- Fixes a robot hand to the wrist and holds a camera over the hand's back.
- Datum: wrist flange face and axis; x forward along the hand, z out of its back.
- Flange: ISO 9409-1-31.5-4-M5, with a cable exit 8 mm wide in the middle.
- Hand: a socket with a 45.5 mm bore, 14.3 deep from the flange face; the hand's body starts at x = 6. Three radial 2.2 mm thread-forming screws at x = 10.5, one from the palm side and one near each edge, with heads seated 24.5 from the axis.
- Camera: 42 × 42 × 23, 60 g, two M3 threads 20 apart across the hand. The middle of its back sits at x = 28, z = 82; it looks forward and 56° down toward the hand.
- Its lead needs a tying point on either side.
- Load: 7 Nm at peak from the hand.
- Outdoors; 20 a year.

Two jobs meet here: a stiff spigot for the hand and a light arm for the camera. A metal spigot with a bent sheet arm would be two parts and a joint. Sintered in PA12 it is one.

The spigot is 45 mm across and 14 mm long. A 19.7 mm pilot and a peg centre it on the flange. The M5 screws sink into 10.2 mm wells over a 4.5 mm web, so the hand can slide over them. Three 1.75 mm pilot holes run inward from the rim. At 7 Nm of twist each hand screw takes 7 / (3 × 0.0225) = 104 N.

The arm is a 6 mm strip, 48 mm wide. It rises 70 mm from the axis and then leans forward, so that its underside faces the way the camera must look. The M3 heads sink 2 mm into the top. Near the knee a 4 mm hole at each edge takes a tie, so the same bracket serves a left or a right arm.

CAD program (build123d, mm):

```python
"""Wrist bracket. Hand adapter on the ISO 9409-1-31.5-4-M5 flange, with the camera's arm over the back of the hand."""

import math
from types import SimpleNamespace as Sizes
from build123d import *

SHEET, BEND_R = 3, 4
PILOT_PLAY = 0.3
SMALL = Sizes(name="80", d=74, case=(4, 18), brim=20, race_d=60, out_d=56, out_t=8, spline_d=46.5, flex_bore=44, wave=(8.5, 16),
              bolt_r=33.25, bolts=4, bolt_turn=45, bolt_hole=3.4, pilot=2.3, bolt="TAPPING 2.9x32",
              out_r=15.75, out_m=5, out_pitch=0.8, centre_d=20, out_screw="ISO7380 M5x12", web=4.5,
              seat=23, hub_d=27, hub_top=34, bearing="6802", shaft_d=15, shaft_bore=12, collar_d=17.5, flat=6.9, tube_d=11, tube_bore=8,
              stator_d=41, bell_d=47, bell_top=37, lead_r=26.5, board_z=45, board_d=59, post_r=26.3, post_m=2.5, post="Standoff M2.5x22", post_screw="ISO7045 M2.5x6",
              end_d=15, end_z=37, track_r=21, chip_r=8.2,
              watts=10, rated=3, peak=7, grams=dict(case=80, race=15, out=65, flex=18, wave=35, stator=55, rotor=50, track=6, magnet=4.7))
SPIGOT = 2
BRACKET_T, BRACKET_WIDTH, BRACKET_KNEE, BRACKET_LEG, BRACKET_ANGLE = 6, 48, 70, 52, 56
CUFF_D, CUFF_END, CUFF_SCREW_X, CUFF_SEAT = 45, 14, 10.5, 24.5
CUBE_CAMERA_SCREWS = 20
CUBE_CAMERA_ALONG = 30
BRACKET_TIE = 6


def polar(r, degrees):
    return r * math.cos(math.radians(degrees)), r * math.sin(math.radians(degrees))


def circle_of(r, count, first=0):
    return [polar(r, first + 360 * k / count) for k in range(count)]


def both_sides(points):
    return [(side * x, y) for side in (1, -1) for x, y in points]


ALONG_X, ALONG_Z = Plane.YZ, Plane.XY  # sketches of (y, z) and (x, y)
ALONG_Y = Plane.XZ  # sketches of (x, z)
BRACKET_LEG_FRAME = Plane((0, 0, BRACKET_KNEE), x_dir=(0, 1, 0), z_dir=(polar(1, BRACKET_ANGLE)[0], 0, -polar(1, BRACKET_ANGLE)[1]))


def level(plane, at):
    """The sketch plane at that coordinate along its axis."""
    return plane.offset(-at if plane is ALONG_Y else at)


def pull(sketch, plane, start, end, mode=Mode.ADD):
    """Extrudes a flat sketch between two coordinates along the plane's axis."""
    way = level(plane, end).origin - level(plane, start).origin
    return extrude(level(plane, start) * sketch, amount=way.length, dir=way.normalized(), mode=mode)


def posts(points, d, start, end, plane=ALONG_Z, mode=Mode.ADD):
    with BuildSketch() as rounds:
        with Locations(*points):
            Circle(d / 2)
    pull(rounds.sketch, plane, start, end, mode)


def holes(points, d, start, end, plane=ALONG_Z):
    posts(points, d, start, end, plane, Mode.SUBTRACT)


def bore(d, start, end, plane=ALONG_Z):
    holes([(0, 0)], d, start, end, plane)


def turned(points, mode=Mode.ADD, plane=ALONG_Z):
    """Revolves an outline of (radius, height) about the plane's axis."""
    with BuildSketch(Plane(plane.origin, plane.x_dir, -plane.y_dir)) as outline:
        Polygon(*points, align=None)
    revolve(outline.sketch, Axis(plane.origin, plane.z_dir), mode=mode)


def folded(points, thickness=SHEET, radius=BEND_R):
    """Section of a bent sheet. The points follow one face, with the metal on their left."""
    spots = [Vector(p) for p in points]
    ways = [(b - a).normalized() for a, b in zip(spots, spots[1:])]
    lefts = [Vector(-w.Y, w.X) for w in ways]
    other = [p + (a + b) * (thickness / (1 + a.dot(b))) for p, a, b in zip(spots, lefts[:1] + lefts, lefts + lefts[-1:])]
    with BuildSketch() as cut:
        Polygon(*spots, *other[::-1], align=None)
        for k in range(1, len(spots) - 1):
            outer, inner = (spots[k], other[k]) if ways[k - 1].cross(ways[k]).Z > 0 else (other[k], spots[k])
            fillet(cut.vertices().sort_by_distance(inner)[0], radius)
            fillet(cut.vertices().sort_by_distance(outer)[0], radius + thickness)
    return cut.sketch


def output_bolts(d):
    return circle_of(d.out_r, 4, 45)


def output_seat(d, plane):
    """Pilot, dowel peg, bolt holes and cable hole for a gear's output face; the plane's z points into the gear."""
    r = (d.centre_d - PILOT_PLAY) / 2
    turned([(0, 0), (r, 0), (r, SPIGOT - 0.5), (r - 0.5, SPIGOT), (0, SPIGOT)], plane=plane)
    posts([(0, d.out_r)], d.out_m - PILOT_PLAY, 0, 4, plane)
    holes(output_bolts(d), d.out_m * 1.1, -d.web, 0, plane)
    turned([(0, SPIGOT), (d.tube_bore / 2, SPIGOT), (d.tube_bore / 2, 0), (d.tube_bore / 2 + d.web * 0.8, -d.web), (0, -d.web)], Mode.SUBTRACT, plane)


CUFF_SCREWS = [Plane((CUFF_SCREW_X, *polar(CUFF_SEAT, a)), x_dir=(1, 0, 0), z_dir=(0, *polar(1, a))) for a in (5, 175, 270)]
FLANGE_SEAT = Plane((0, 0, 0), x_dir=(0, -1, 0), z_dir=(-1, 0, 0))

end = (polar(BRACKET_LEG, BRACKET_ANGLE)[1], BRACKET_KNEE + polar(BRACKET_LEG, BRACKET_ANGLE)[0])
with BuildPart() as bracket:
    pull(folded((end, (0, BRACKET_KNEE), (0, 0)), BRACKET_T, 3), ALONG_Y, -BRACKET_WIDTH / 2, BRACKET_WIDTH / 2)
    turned([(0, 0), (26, 0), (26, BRACKET_T), (CUFF_D / 2, BRACKET_T), (CUFF_D / 2, CUFF_END - 0.5), (CUFF_D / 2 - 0.5, CUFF_END), (0, CUFF_END)], plane=ALONG_X)
    output_seat(SMALL, FLANGE_SEAT)
    holes(output_bolts(SMALL), 10.2, SMALL.web, CUFF_END, ALONG_X)
    bore(17, SMALL.web, CUFF_END, ALONG_X)
    holes(both_sides([(BRACKET_WIDTH / 2 - 4.5, BRACKET_TIE)]), 4, -1, BRACKET_T + 1, BRACKET_LEG_FRAME)
    for seat in CUFF_SCREWS:
        bore(1.75, -11, 0, seat)
    holes(both_sides([(CUBE_CAMERA_SCREWS / 2, CUBE_CAMERA_ALONG)]), 3.4, -1, BRACKET_T + 1, BRACKET_LEG_FRAME)
    holes(both_sides([(CUBE_CAMERA_SCREWS / 2, CUBE_CAMERA_ALONG)]), 6.5, -1, 2, BRACKET_LEG_FRAME)

result = bracket.part
```
